Datum: the axis of the clamp's rod, and the seat at its end, with the clamp open.

- Pushes a finished valve body sideways against its locating pins and also down onto its rests, without marking it. The body is later turned upside down.
- The rod moves 25 mm and has an M6 thread; its force is 245 N, at most 295 N. The seat is the face of a loose steel spacer on the rod's end, 10 mm across and 10 mm long, with a 6.4 mm hole.
- Two guide pins, 7.94 mm across and knurled at one end, run in bushes 29 mm left and right of the axis and are to be fixed in this part.
- The body's boss has its edge 62 mm ahead of the seat and its top 18 mm above the axis.
- A flat plate lies 22 mm below the axis.
- Up to 80 mm wide; nothing limits it above within 35 mm of the axis.
- Hydraulic oil.
- 24 a year, two per bench.

One push has to do two jobs, so the jaw carries a nose with a 20 degree ramp underneath. The nose enters 19.5 mm above the axis, 1.5 mm over the boss. After about 21 mm of travel the ramp meets the boss's edge and wedges the body down, with nearly 4 mm of stroke left.

Acetal spares the finished surface and stands oil. It is strong enough: without any friction the ramp would see 295 / tan 20° = 810 N, and the nose, 12.4 mm thick at its root, about 3.5 MPa.

The block is milled, 72 x 49 x 45 mm, and clears the plate by 0.5 mm. The ramp is cut on an angle plate. A 13 mm hole from the front sinks the M6 screw and its washer, leaving 14 mm to clamp. The spacer's edges are broken by 0.3 mm, so the jaw bears on only 31 mm² of it, and the screw gets 1 Nm and thread locker: that presses with about 830 N, or 27 MPa, where the usual 10 Nm would crush the acetal. Two 7.85 mm holes, 19 mm deep, grip the pins' knurls.

The model, in OpenSCAD:

```openscad
// Jaw. The ramp under its nose rides onto a boss of the valve body and wedges it down on the pads with about 170 N. Its back is z = 0 and y is up.

$fn = 96;
eps = 0.01;

SIDES = [-1, 1];
CLEAR_M6 = 6.6;
CLAMP_H = 22;
JAW_GUIDE_HOLE = 7.85;
// the nose: thickness at its tip, overhang, and the slope under it
JAW_ROOF = 8;
JAW_NOSE = 12;
JAW_RAMP = 20;
JAW = [72, 49, 45];
JAW_GUIDES = 58;
JAW_PINS = 18;
JAW_SEAT = 14;
JAW_CHAMFER = 6;

JAW_TIP = JAW[1] - CLAMP_H + 0.5 - JAW_ROOF;
JAW_ROOT = [JAW_TIP - JAW_NOSE * tan(JAW_RAMP), JAW[2] - JAW_NOSE];

width = JAW[0];
height = JAW[1];
length = JAW[2];
underside = -(CLAMP_H - 0.5);

// A hole down from z = 0.
module bore(d, depth) {
    translate([0, 0, -depth])
        cylinder(d = d, h = depth + eps);
}

module outline() {
    polygon([
        [-width / 2, 0],
        [width / 2, 0],
        [width / 2, length - JAW_CHAMFER],
        [width / 2 - JAW_CHAMFER, length],
        [-width / 2 + JAW_CHAMFER, length],
        [-width / 2, length - JAW_CHAMFER]
    ]);
}

// The space under the nose, with the ramp carried on past its tip.
module under_nose() {
    polygon([
        [-CLAMP_H, length + eps],
        [-CLAMP_H, JAW_ROOT[1]],
        JAW_ROOT,
        [JAW_TIP + eps * tan(JAW_RAMP), length + eps]
    ]);
}

module jaw() {
    difference() {
        translate([0, underside + height, 0])
            rotate([90, 0, 0])
                linear_extrude(height)
                    outline();

        rotate([90, 0, 90])
            linear_extrude(width + 2 * eps, center = true)
                under_nose();

        translate([0, 0, length]) {
            bore(13, length - JAW_SEAT); // takes a washer
            bore(CLEAR_M6, length + eps);
        }

        for (s = SIDES)
            translate([s * JAW_GUIDES / 2, 0, 0])
                mirror([0, 0, 1])
                    bore(JAW_GUIDE_HOLE, JAW_PINS + 1);
    }
}

jaw();
```
